Inside a mini servo, this pinion drives the output wheel and is itself driven by a larger wheel fixed to it. Heights are in mm along its axis, from the face of the upper bush.

- Turns on a fixed, hardened pin of 2.01 mm, between the bush face at 0 and a shim at 5.95, with about 0.15 end float. The bush, not the wheel, takes the thrust.
- Fixed wheel: 2 thick, between 0.25 and 2.25. Its hole will be made to suit the pinion.
- Output wheel: 32 teeth, module 0.4, 20°, shift −0.57, tip 13.2, at 8.45 centres, between 2.4 and 5.9. Reduction 3.2.
- Torque from the fixed wheel, before losses in the output mesh: 0.48 N m for seconds, 0.14 N m lasting; about 540 rpm; greased.
- 3,000 a year.

The 3.2 reduction against 32 teeth fixes 10 teeth. So few would be undercut, so the profile is shifted outward by 0.7. That also lifts the root to 3.56 mm and leaves a 0.77 mm rim round the 2.03 mm bore.

At the working radius of 2.01 mm, 0.48 N m is at most 239 N on a 3.5 mm face. That calls for hardened teeth: 16MnCr5, turned, reamed, hobbed and case-hardened.

The wheel needs a joint that takes no extra length. I turn the same teeth down from 5.25 to 4.5 mm over a 2.1 mm stub. Pressed into a toothed hole, the tips centre the wheel and the flanks key it, while the full teeth form a shoulder. The stub stands 0.1 mm proud of the wheel, so the pinion meets the bush first. The overall length of 5.8 mm leaves the 0.15 mm float.

The part in build123d (millimetres):

```python
"""Third pinion. z = 0 is the stub's end, 0.15 from the bush face when the pinion rests on the shim; z runs towards the shim."""

import math
from collections import namedtuple
from build123d import *

LEAD_IN, HALF_LEAD_IN, GAP = 0.3, 0.15, 0.1  # where walls are thin, each of the two parts has half of the lead-in
Gear = namedtuple("Gear", "module teeth shift tip_d thinned")  # thinned: what each tooth gives to the backlash
PINION_3 = Gear(0.4, 10, 0.7, 5.25, 0.008)
PRESSURE_ANGLE = 20
FACE_1 = 0.9
FACE_3 = 2
PINION_L = (2.3, 4, 5.8)
STUB_D = (3.7, 3.1, 4.5)
CROWN_T = 1.6
GEAR_BORE = 2.03
STUB_L = (FACE_1, CROWN_T, FACE_3 + GAP)  # the third stub stands proud of its wheel, so that it meets the bush first
UP = (Align.CENTER, Align.CENTER, Align.MIN)


def level(z):
    return Plane.XY.offset(z)


def polar(radius, angle):
    return (radius * math.cos(angle), radius * math.sin(angle))


def root_d(gear):
    return gear.module * (gear.teeth - 2.5 + 2 * gear.shift)


def flank(gear, tip_d, play=0.0):
    """Radius and half angle of a tooth from root to tip: an involute, and below its base circle the flare that the hob's corner leaves."""
    pressure, pitch_r, root_r = math.radians(PRESSURE_ANGLE), gear.module * gear.teeth / 2, root_d(gear) / 2
    base_r = pitch_r * math.cos(pressure)
    involute = lambda a: math.tan(a) - a
    half = (math.pi / 2 + 2 * gear.shift * math.tan(pressure) - gear.thinned / gear.module) / gear.teeth + involute(pressure)
    corner = gear.module * (math.pi / 4 - 1.25 * math.tan(pressure))
    flare = lambda r: math.pi / gear.teeth - math.acos(root_r / r) + (math.sqrt(r**2 - root_r**2) - corner) / pitch_r
    low = max(base_r, root_r)
    points = [(r, flare(r)) for r in (root_r, (3 * root_r + low) / 4) if low > root_r]
    first, last = (math.sqrt((r / base_r) ** 2 - 1) for r in (low, tip_d / 2))
    steps = 4 if gear.shift > 0 else 2  # a pinion's flank takes two arcs
    points += [(base_r * math.hypot(1, roll), half - involute(math.atan(roll))) for roll in (first + (last - first) * k / steps for k in range(steps + 1))]
    return [(r, a + play / 2 / r) for r, a in points]


def gear_plan(gear, tip_d=None, play=0.0):
    """Spur teeth, the first on +x; with play on their thickness, the hole that takes them."""
    side, pitch = flank(gear, tip_d or gear.tip_d, play), 2 * math.pi / gear.teeth
    edges = []
    for at in (k * pitch for k in range(gear.teeth)):
        rising, falling = ([polar(r, at + way * a) for r, a in side] for way in (-1, 1))
        edges += [Edge.make_three_point_arc(*points[k:k + 3]) for points in (rising, falling) for k in range(0, len(side) - 2, 2)]
        edges.append(Edge.make_three_point_arc(rising[-1], polar(side[-1][0], at), falling[-1]))
        edges.append(Edge.make_three_point_arc(falling[0], polar(side[0][0], at + pitch / 2), polar(side[0][0], at + pitch - side[0][1])))
    return Face(Wire(edges))


def bore(x, y, d, z0, z1, lead_in=0.0):
    """Cuts a round hole from its mouth at z0 to z1."""
    with Locations(Plane((x, y, z0), z_dir=(0, 0, z1 - z0))):
        Cylinder(d / 2, abs(z1 - z0), align=UP, mode=Mode.SUBTRACT)
        if lead_in:
            Cone(d / 2 + lead_in, d / 2, lead_in, align=UP, mode=Mode.SUBTRACT)


def block(plan, z0, z1):
    """A plan as a solid between two heights."""
    with BuildPart() as part:
        with BuildSketch(level(z0)):
            add(plan)
        extrude(amount=z1 - z0, dir=(0, 0, 1))
    return part.part


def stub_pinion(gear, length, stub_d, stub_l):
    """A pinion's teeth, with its stub at z = 0."""
    with BuildPart() as part:
        add(block(gear_plan(gear, stub_d), 0, stub_l))
        Cone(stub_d / 2 - LEAD_IN, stub_d / 2 - LEAD_IN + stub_l, stub_l, align=UP, mode=Mode.INTERSECT)
        add(block(gear_plan(gear), stub_l, length))
    return part.part


gear = PINION_3
length = PINION_L[2]
stub_d = STUB_D[2]
stub_l = STUB_L[2]

with BuildPart() as part:
    add(stub_pinion(gear, length, stub_d, stub_l))
    bore(0, 0, GEAR_BORE, length, 0, HALF_LEAD_IN)

result = part.part
```
